The pressure tube of a single-acting lift cylinder is wanted, 60 a year. Heights count from its lower end. A 60 mm piston runs in it on a polyurethane seal, which sweeps from 43 to 801 mm. A base with a 59.4 mm spigot enters 35 mm from below and is welded on; at the top, a collar with a 70.4 mm socket slips over the outside and has its inner shoulder at 843 mm. Between 695 and 720 mm the tube is steadied in a jaw 71 mm wide. Working pressure reaches 120 bar, and each finished cylinder is tested at 225 bar. The piston goes in from the top, with its seal fitted.

The seal needs a smooth, round bore over some 760 mm, which is slow to make and easy to buy. So the barrel is cut from honed S355 cylinder tube, 70 mm outside and 60 mm inside, which also suits the collar and the jaw.

The 5 mm wall is set by the test. At 22.5 MPa the stress at the bore is 22.5 x (35² + 30²) / (35² - 30²) = 147 MPa, and at 120 bar it is 78 MPa.

Sawn to 843 mm, it meets the collar's shoulder. The only turned feature is a lead-in at the top, which opens the bore by 1.5 mm a side over 5 mm, so that the seal's lips are squeezed in and not cut. It lies above the seal's highest place, where there is no pressure. No port breaks the wall.

CAD program (FreeCAD, mm):

```python
"""Cylinder barrel."""

import FreeCAD as App
import Part
from FreeCAD import Vector

THICK = 25
LIFT = 1500
FOOT_TIE = (100, 330)
BED_Z = FOOT_TIE[0] + 10
BARREL_D = 70
BARREL_WALL = 5
RAM_FOOT = BED_Z + THICK
RAM_BASE_H = 50
RAM_SPIGOT = 35
PISTON_H = 60
BARREL_LEAD_IN = (1.5, 5)
GLAND_NOSE = 33
COLLAR_H, COLLAR_SOCKET = 45, 10
PISTON_LOW = RAM_FOOT + RAM_BASE_H + RAM_SPIGOT
GLAND_Z = PISTON_LOW + PISTON_H + LIFT / 2 + GLAND_NOSE
BARREL_Z = RAM_FOOT + RAM_BASE_H
BARREL_L = GLAND_Z - COLLAR_H + COLLAR_SOCKET - BARREL_Z


def half_section(profile):
    """The face that a turned profile encloses, ready to revolve about z."""
    points = [Vector(x, 0, z) for x, z in profile]
    return Part.Face(Part.makePolygon(points + points[:1]))


BARREL_BORE = BARREL_D - 2 * BARREL_WALL
BARREL_PROFILE = [(BARREL_BORE / 2, 0), (BARREL_D / 2, 0), (BARREL_D / 2, BARREL_L), (BARREL_BORE / 2 + BARREL_LEAD_IN[0], BARREL_L), (BARREL_BORE / 2, BARREL_L - BARREL_LEAD_IN[1])]

barrel = half_section(BARREL_PROFILE).revolve(Vector(0, 0, 0), Vector(0, 0, 1), 360)

result = barrel
Part.show(result)
```
